Above the right track drive of a slope mower, the body needs a frame round a removable side grille, on which the hood also shuts. Take x forward from the machine's middle, y to the right and z up: the side leans in 9° from y 412 at z 345, the grille's top edge is at z 526 between x −305 and 200, and its front edge ends at x 310. The hood's edge lies at y 316 with its underside at z 540.5, and may be leaned on. A cover is screwed on with M5 at x −327, z 416 and x 358, z 456 on the side, and at x −237 and 147, y 363 on top, while three cable eyes, 42 wide about y 322, hang beneath. It is welded to the cabinet behind, the nose in front and the flank panel below its front end; 500 a year, outdoors.

Two surfaces are needed, a leaning side and a level ledge, so one sheet with one fold makes both. I use 1.52 mm DC01, laser-cut and bent at 2 mm inside radius. Over the grille only 13.5 mm of side is left, and it is the fold that keeps this strip straight.

The ledge runs in to y 296. That puts 20 mm of it under the hood's edge and covers the cable eyes, which end at y 301. Fore and aft of the opening the side comes down as two legs, to be welded to the panels beside them. The opening clears the grille by 1 mm.

An M5 thread would have under two turns in this sheet, so the four cover holes are 6.4 mm, for clinch nuts. The edges of the blank are broken before bending, because hands reach in here.

The part in CadQuery (millimetres):

```python
"""Shoulder right. In this program y points left, so the part lies at negative y."""

import math
import cadquery as cq


def tan(degrees):
    return math.tan(math.radians(degrees))


SKIN = 1.52
SHEET = 3.04
SKIN_R = 2
EDGE_BREAK = 0.25  # large blanks are brushed on both faces before they are bent
CLINCH_HOLE = {4: 5.4, 5: 6.4, 6: 8.75}
HALF, KNEE_Z, LEAN = 412, 345, 9  # half width; above the knee the sides lean in
SILL_Z = 329
SILL_X = (-100, 368)
PLATE_REAR_X = -339
EAR_FOOT_Z = 352
EAR_X = SILL_X[0] - 4
BUMPER_X = 482
BUMPER_Z = 250
BUMPER_SLOPE = 35
ROOF_X = -357
ROOF_Z = 508
DECKLINE_Z = 542  # top of the trims and of the hood's margins
LEDGE_Z = DECKLINE_Z - SKIN
LEDGE_Y = 296
HINGE_X = 337
HINGE_Z = 516
NOSE_TIP, NOSE_TOP_Y, CHIN_Y = cq.Vector(506, 206, 401), 133, 173
TRIM_TIP, FLANK_FOOT = (406, 441), (374, 401, SILL_Z)
TRIM_SCREWS, TRIM_TOP_SCREWS, TRIM_TOP_Y = ((-327, 416), (358, 456)), (-237, 147), 363
GRILLE_TOP_Z = 526
GRILLE_REAR_X = -305
HOOD_Z = 610
HOOD_REAR = (-303, 214)
HOOD_REAR_LEAN = 29
FORE = (1, 0, 0)


def plane_of(a, b, c):
    return cq.Plane(a, normal=(b - a).cross(c - a))


def x_on(plane, y, z):
    """Where a plane lies, fore and aft, at the given y and z."""
    o, n = plane.origin, plane.zDir
    return o.x - (n.y * (y - o.y) + n.z * (z - o.z)) / n.x


def side_y(z):
    return HALF - (z - KNEE_Z) * tan(LEAN)


def on_side(x, z):
    return cq.Vector(x, side_y(z), z)


# The leaning side, with z pointing out and x forward.
SIDE = cq.Plane((0, HALF, KNEE_Z), xDir=FORE, normal=(0, 1, tan(LEAN)))
LEDGE = cq.Plane((0, 0, LEDGE_Z), xDir=FORE, normal=(0, 0, 1))
HINGE, TIP = cq.Vector(HINGE_X, NOSE_TOP_Y, HINGE_Z), on_side(*TRIM_TIP)
BUMPER = cq.Plane((BUMPER_X, 0, BUMPER_Z), xDir=(0, 1, 0), normal=(tan(BUMPER_SLOPE), 0, 1))
WING = plane_of(HINGE, NOSE_TIP, TIP)
CHIN_FOOT = BUMPER.toWorldCoords((CHIN_Y, 3, 1))
CHEEK = plane_of(NOSE_TIP, CHIN_FOOT, TIP)
BROW_CORNER = on_side(x_on(WING, side_y(LEDGE_Z), LEDGE_Z), LEDGE_Z)
CHEEK_FOOT = cq.Vector(x_on(CHEEK, FLANK_FOOT[1], SILL_Z), FLANK_FOOT[1], SILL_Z)
CREASE_END = on_side(EAR_X + 0.05, 373.5)
FLANK = plane_of(TIP, CHEEK_FOOT, CREASE_END)


def crease_z(x):
    return CREASE_END.z + (x - CREASE_END.x) * (TIP.z - CREASE_END.z) / (TIP.x - CREASE_END.x)


def ear_z(x):
    """The rising rear edge of the side plate's ear."""
    return EAR_FOOT_Z + (x - PLATE_REAR_X) * tan(29)


def roof_edge_x(z):
    """The cabinet's slanted front edge."""
    return PLATE_REAR_X + (z - KNEE_Z) * (ROOF_X - PLATE_REAR_X) / (ROOF_Z - KNEE_Z)


ARCH_REAR_X = HOOD_REAR[0] - (HOOD_Z - LEDGE_Z) * tan(HOOD_REAR_LEAN) + 4
ARCH_FACET = [BROW_CORNER, TIP, *(on_side(x, z) for x, z in (
    (311, crease_z(311)), (311, 457.5), (200.5, GRILLE_TOP_Z + 1), (GRILLE_REAR_X - 1, GRILLE_TOP_Z + 1), (GRILLE_REAR_X - 1, ear_z(GRILLE_REAR_X) + 0.5),
    (roof_edge_x(EAR_FOOT_Z + 1), EAR_FOOT_Z + 1), (ROOF_X, ROOF_Z), (ARCH_REAR_X, LEDGE_Z)))]
LEDGE_FACET = [
    BROW_CORNER,
    on_side(ARCH_REAR_X, LEDGE_Z),
    cq.Vector(ARCH_REAR_X, LEDGE_Y, LEDGE_Z),
    cq.Vector(x_on(WING, LEDGE_Y, LEDGE_Z), LEDGE_Y, LEDGE_Z),
]


def seam(a, b):
    """How far a sheet stops short of an open corner seam between two planes."""
    return SKIN * math.tan(a.zDir.getAngle(b.zDir) / 2)


def set_back(facet, plane, back):
    """The corners of a facet whose edges are moved inward; back maps an edge's index to its distance."""
    inward = [plane.zDir.cross((b - a).normalized()) for a, b in zip(facet, facet[1:] + facet[:1])]
    corners = []
    for m, p in enumerate(facet):
        before = (m - 1) % len(facet)
        u, v, du, dv = inward[before], inward[m], back.get(before, 0), back.get(m, 0)
        k = u.dot(v)
        corners.append(p + (u * (du - dv * k) + v * (dv - du * k)) * (1 / (1 - k ** 2)))
    return corners


def flat(corners, plane):
    return (
        cq.Workplane(plane)
        .polyline([plane.toLocalCoords(p) for p in corners])
        .close()
        .extrude(-SKIN)
    )


def on_arc(radius, degrees):
    return radius * math.cos(math.radians(degrees)), radius * math.sin(math.radians(degrees))


# The arch under the red trim; the hood shuts on its ledge.
bend_r = SKIN_R + SKIN
bend_back = bend_r * tan((90 - LEAN) / 2)
arch_corners = set_back(ARCH_FACET, SIDE, {0: seam(SIDE, WING), 1: seam(SIDE, FLANK), len(ARCH_FACET) - 1: bend_back})
ledge_corners = set_back(LEDGE_FACET, LEDGE, {0: bend_back, 3: seam(LEDGE, WING)})

# The cut edges of the flats are broken, those at the bend are not.
arch = (
    flat(arch_corners, SIDE)
    .edges(cq.selectors.PerpendicularDirSelector(SIDE.zDir))
    .filter(lambda e: e.Center().z < LEDGE_Z - 5)
    .chamfer(EDGE_BREAK)
)
ledge = (
    flat(ledge_corners, LEDGE)
    .edges("#Z")
    .filter(lambda e: e.Center().y < side_y(LEDGE_Z) - 5)
    .chamfer(EDGE_BREAK)
)

bend_rear = max(arch_corners[-1].x, ledge_corners[1].x)
bend_front = min(arch_corners[0].x, ledge_corners[0].x)
middle = (90 + LEAN) / 2
bend = (
    cq.Workplane("YZ", origin=(bend_rear, side_y(LEDGE_Z) - bend_back, LEDGE_Z - bend_r))
    .moveTo(*on_arc(bend_r, LEAN))
    .threePointArc(on_arc(bend_r, middle), (0, bend_r))
    .lineTo(0, SKIN_R)
    .threePointArc(on_arc(SKIN_R, middle), on_arc(SKIN_R, LEAN))
    .close()
    .extrude(bend_front - bend_rear)
)

side_holes = (
    cq.Workplane(SIDE)
    .pushPoints([(x, -(z - KNEE_Z) / math.cos(math.radians(LEAN))) for x, z in TRIM_SCREWS])
    .circle(CLINCH_HOLE[5] / 2)
    .extrude(SHEET + 1, both=True)
)
top_holes = (
    cq.Workplane(LEDGE)
    .pushPoints([(x, TRIM_TOP_Y) for x in TRIM_TOP_SCREWS])
    .circle(CLINCH_HOLE[5] / 2)
    .extrude(SHEET + 1, both=True)
)

left = arch.union(bend).union(ledge).cut(side_holes).cut(top_holes)

result = left.mirror("XZ")
```
